Two of these run along a duct robot, tie its front and rear fittings to the hull and clamp the floor plate, so 20 are needed a year. Taking the point midway between the axles as zero, M4 hull screws stand 113 and 1 mm ahead and 111 mm astern, a rear outrigger's screw 169 mm astern, an earth lug's M4 screw 90 mm astern and a crossbar's M4 screw in the end face 186 mm astern; in front, a guide arm is joined with its top flush, between 123 and 153 mm ahead, by M4 screws at 129 and 147 mm. Each passes a 13 mm square opening in the stern, is lifted with 100 N acting 194 mm ahead, is pulled astern with 100 N, and gets wet with disinfectant.

A 12 mm square section passes the stern's opening with 0.5 mm a side and is wide enough for M4 holes. I use 304, because the bar stands bare in disinfectant and coating would spoil the earth contact.

To keep the tops flush, rail and guide arm each give up half their height where they overlap: the rail's upper 6 mm are cut away over 30.4 mm. This is the weak place. At the screw 129 mm ahead, lifting gives 100 × 65 = 6,500 N mm on a section of 12 × 6 mm less a 4 mm hole, 48 mm³. That is 135 MPa, against a yield of about 205, and the arm lying on it helps.

The piece is laser-cut lying on its side from 12 mm plate, so the step comes with the outline and needs no milling. Clearance holes, threads and the end thread are then drilled in a jig.

CAD program (FreeCAD, mm):

```python
"""Rail."""

from math import radians, tan
import FreeCAD as App
import Part
from FreeCAD import Vector

DOWN = Vector(0, 0, -1)
AHEAD = Vector(0, -1, 0)
PITCH = {3: 0.5, 4: 0.7, 5: 0.8, 6: 1}
CLEAR = {3: 3.4, 4: 4.5, 5: 5.5, 6: 6.6}
BAR = 12  # rails, guide arms and posts
NUT_PITCH = 112
NUT_Y = -1
RAIL_X, RAIL_FRONT, RAIL_REAR, LAP_L, LAP_SCREW_Y = 70, -153, 186, 30, -129
REAR_ROLLER = (140, 173)
EARTH_Y = 90  # the earth lead's own screw, in the left rail
REAR_POST = (RAIL_X, RAIL_FRONT + BAR / 2)


def hole(at, along, d, depth, **more):
    return dict(at=Vector(*at), along=along, d=d, depth=depth, **more)


def tapped(at, along, size, length, depth=None):
    """A thread of that length, in a hole drilled three pitches deeper."""
    pitch = PITCH[size]
    return hole(at, along, round(size - pitch, 1), depth or round(length + 3 * pitch, 1), tap=size, tap_depth=length)


def drills(holes):
    """What the drills and taps take away."""
    cutters = []
    for h in holes:
        at, along, r = h["at"], h["along"], h["d"] / 2
        cutters += [Part.makeCylinder(r, h["depth"], at, along), Part.makeCone(r, 0, r * tan(radians(31)), at + along * h["depth"], along)]
        if "tap" in h:
            cutters.append(Part.makeCylinder(h["tap"] / 2, h["tap_depth"], at, along))
    return cutters


RAIL_HOLES = [*[hole((0, NUT_Y + k * NUT_PITCH, BAR), DOWN, CLEAR[4], BAR + 1) for k in (-1, 0, 1)], hole((0, REAR_ROLLER[1] - 4, BAR), DOWN, CLEAR[4], BAR + 1),
              hole((0, REAR_POST[1], BAR / 2), DOWN, CLEAR[4], BAR / 2 + 1), tapped((0, LAP_SCREW_Y, BAR / 2), DOWN, 4, BAR / 2 + 1.5), tapped((0, RAIL_REAR, BAR / 2), AHEAD, 4, 9.5),
              tapped((0, EARTH_Y, BAR), DOWN, 4, 8, depth=9.5)]


def rail_blank():
    shoulder = RAIL_FRONT + LAP_L + 0.4  # of the half lap for the guide arm
    corners = [(RAIL_FRONT, 0), (RAIL_REAR, 0), (RAIL_REAR, BAR), (shoulder, BAR), (shoulder, BAR / 2), (RAIL_FRONT, BAR / 2)]
    profile = Part.makePolygon([Vector(-BAR / 2, y, z) for y, z in [*corners, corners[0]]])
    return Part.Face(profile).extrude(Vector(BAR, 0, 0))


rail = rail_blank().cut(drills(RAIL_HOLES))

result = rail.removeSplitter()
Part.show(result)
```
